A porcelain bushing carries 2887 A through a transformer's cover. Round its hole we need a raised, flat face for the bushing's gasket, so that rainwater lying on the cover doesn't stand against the seal.

All sizes are about the bushing's axis. The cover here is a non-magnetic stainless plate, 10 mm thick and 180 mm wide, with a 90 mm hole. The porcelain has a spigot of 85 mm that reaches down into the hole; firing can make it 3% larger or smaller. The gasket is 122 mm across outside. Above it, the porcelain's skirt is 152 mm across, and its rim hangs 2 mm above your face.

The joint to the cover must hold hot oil at 30 kPa, and nothing may heat up in the stem's magnetic field. It stands outdoors. Each unit has three phases, which makes 600 a year.

A flat ring welded on the cover gives the gasket its own clean face. It surrounds 2887 A, so it has to be non-magnetic like the plate below it: stainless 304, laser-cut and painted with the cover.

The bore is 90 mm, the same as the cover's hole. A spigot that is fired 3% too large measures 87.6 mm and still goes in.

The outside is 152 mm, in line with the porcelain's skirt. The ring thus reaches 15 mm past the gasket, which keeps the weld at its outer edge away from the sealing face. On the 180 mm plate, 14 mm remain outside the ring for that weld.

The ring is 6 mm thick. That lifts the gasket 6 mm above the cover, out of standing water, and gives the weld an edge to lie against below the sealing face.

CAD program (OpenSCAD, mm):

```openscad
// Phase seat.

$fn = 192;

seat_t = 6;
skirt_d = 152;
hole = 90;

eps = 0.01;

outside = skirt_d;
bore = hole;
height = seat_t;

difference() {
    cylinder(d = outside, h = height);
    translate([0, 0, -eps])
        cylinder(d = bore, h = height + 2 * eps);
}
```
